Battery cells travel with bare terminal studs, which need covering until a busbar is fitted. This cover goes on the positive stud.
- Stud: M6 thread, standing 10 mm above a flat aluminium seat of Ø10.6 mm.
- The cover is pushed on straight, stays on by itself during transport and is pulled off by hand, without tools or turning.
- It must reach the seat, so that no thread shows.
- It insulates the thread against a touching tool or wire, and its red colour marks the polarity.
- Storage and transport at −20 to 55 °C.
- One per cell, 10 million a year.

Holding without turning calls for a stretchy sleeve, so the cap is moulded in red TPE and grips the thread by friction.

Its bore is 5.5 mm at the mouth and narrows with 0.5° of draft. Over the 6 mm thread it stretches by 9% at the mouth and about 13% at the stud's tip. The pull-off force still has to be tried by hand.

The outside is Ø7.6 mm at the rim and has the same draft, which keeps the side wall at about 1.05 mm. The top is a dome with a 1.2 mm crown.

The cap is 15.5 mm tall and hollow for 14.3 mm. The rim therefore lands on the seat before the 10 mm stud can touch the crown, and the whole thread is covered. A plain core pin forms the hollow, and the gate is at the rim.

The part in OpenSCAD (millimetres):

```openscad
// Red cap.

$fn = 96;

RED_CAP_H = 15.5;
CAP_DOME = 4.5;
CAP_D = 7.6;
CAP_DRAFT = 0.5;
CAP_BORE = 5.5;  // free size, stretched over the thread
CAP_CROWN = 1.2;
eps = 0.01;

// below carries the drafted side on under z = 0
module domed_pin(across, height, below = 0) {
    straight = height - CAP_DOME * across / CAP_D;
    neck = across / 2 - straight * tan(CAP_DRAFT);
    steps = $fn / 4;
    rotate_extrude()
        polygon(concat(
            [[0, -below], [across / 2 + below * tan(CAP_DRAFT), -below]],
            [for (i = [0 : steps])
                let (a = 90 * i / steps)
                [neck * cos(a), straight + (height - straight) * sin(a)]]
        ));
}

module cap_hollow(height) {
    domed_pin(CAP_BORE, height - CAP_CROWN, below = eps);
}

height = RED_CAP_H;

difference() {
    domed_pin(CAP_D, height);
    cap_hollow(height);
}
```
